The removable battery of a prosthetic hand is a flat cell in a plastic case that is open underneath. This part closes it. Datum: the case's lower edge.

- Cell: 52 × 28 × 4.8 mm, underside level with the datum. Under it, 8 mm behind its middle, are two power pads, 4 mm apart across the pack; a sensor pad lies midway, 4 mm further forward.
- Case: 57.4 × 30.6 mm inside, centred 0.3 mm ahead of the cell's middle; 34 wide outside. Each long side has an opening to fill flush, 48.4 long and 2.4 high, from the edge up, centred 1 mm ahead of the cell's middle.
- Holder: a well, also 57.4 × 30.6 mm, must locate the pack. Sprung pins, 1.2 mm thick, rise to the power pads, from a block whose top is 1.7 below the datum.
- Packs travel in pockets with keys and coins: nothing may bridge the pads.
- 600 a year.

Keys and coins decide the face: the pads lie behind three 2.4 mm round windows, 1.4 mm deep from the outside. The holder's pins pass easily, while a coin's edge can't reach two pads at once.

The part is a shallow tray, 57 × 30.2 mm. Its 1.2 mm floor ends 1.4 mm below the case, 0.3 mm clear of the contact block. That step drops into the holder's well with 0.2 mm all round, so the floor also locates the pack endways and sideways.

A rim rises round the cell in a pocket of 52.6 × 28.6 mm, and gives the adhesive a wall to hold to in the case. The pocket has 0.3 mm a side, across as at the ends, because powder printing can stray by 0.3 mm. With only 0.1 mm a side, a pocket of 28.2 mm could come out at 27.9 mm and pinch the 28 mm cell; this one is still 28.3 mm wide at its tightest. That leaves the rim's sides 0.8 mm thick. The pack is bonded shut, because a wearer shouldn't open a lithium cell's housing.

Along each side a 48 mm wing, 2.2 mm high, fills the case's opening out to the full 34 mm. I print the floor in PA12 powder and paint it; 600 a year of so plain a part could justify a mould later.

CAD program (CadQuery, mm):

```python
"""Battery floor. Bonded into the case, whose lower edge is at Z = 6.3. X runs forward, and the cell's middle is at X = -33. The cell's pads lie at the bottom of two windows, and its thermistor's, for the charging dock, in a third."""

import cadquery as cq

PRINT_PLAY = 0.3
SEAM = 0.2
HOLDER_L, HOLDER_W, HOLDER_H, HOLDER_SPLIT, HOLDER_BLOCK = 72, 34, 12.5, 6.3, 9
HOLDER_WALL = 1.4
CELL, CELL_X = (52, 28, 4.8), -33
CONTACTS_X = -41
CONTACT_PITCH = 4
CONTACT_WINDOW_D = 2.4
FLOOR_T, FLOOR_SIDE = 1.2, (-56, -8, 2.2)  # the pack's floor comes through its sides: from, to, high

PACK_BACK = HOLDER_BLOCK - HOLDER_L


def holder_room(z, height, inset=0):
    half = HOLDER_W / 2 - HOLDER_WALL - 0.3 - inset
    back, front = PACK_BACK + HOLDER_WALL + SEAM + inset, -4 - inset
    return (
        cq.Workplane("XY", origin=((back + front) / 2, 0, z))
        .rect(front - back, 2 * half)
        .extrude(height)
        .edges("|Z")
        .fillet(2 - inset)
    )


def floor_sides():
    start, end, high = FLOOR_SIDE
    return (
        cq.Workplane("XY", origin=((start + end) / 2, 0, HOLDER_SPLIT))
        .rect(end - start, HOLDER_W)
        .extrude(high)
    )


inside = HOLDER_H - HOLDER_WALL - CELL[2] - SEAM
cell_room = (
    cq.Workplane("XY", origin=(CELL_X, 0, inside))
    .rect(CELL[0] + 2 * PRINT_PLAY, CELL[1] + 2 * PRINT_PLAY)
    .extrude(CELL[2])
)
windows = (
    cq.Workplane("XY")
    .pushPoints([(CONTACTS_X, s * CONTACT_PITCH / 2) for s in (1, -1)] + [(CONTACTS_X + CONTACT_PITCH, 0)])
    .circle(CONTACT_WINDOW_D / 2)
    .extrude(HOLDER_H)
)

result = (
    holder_room(inside - FLOOR_T, HOLDER_SPLIT + FLOOR_SIDE[2] + FLOOR_T - inside, SEAM)
    .union(floor_sides())
    .cut(cell_room)
    .cut(windows)
)
```
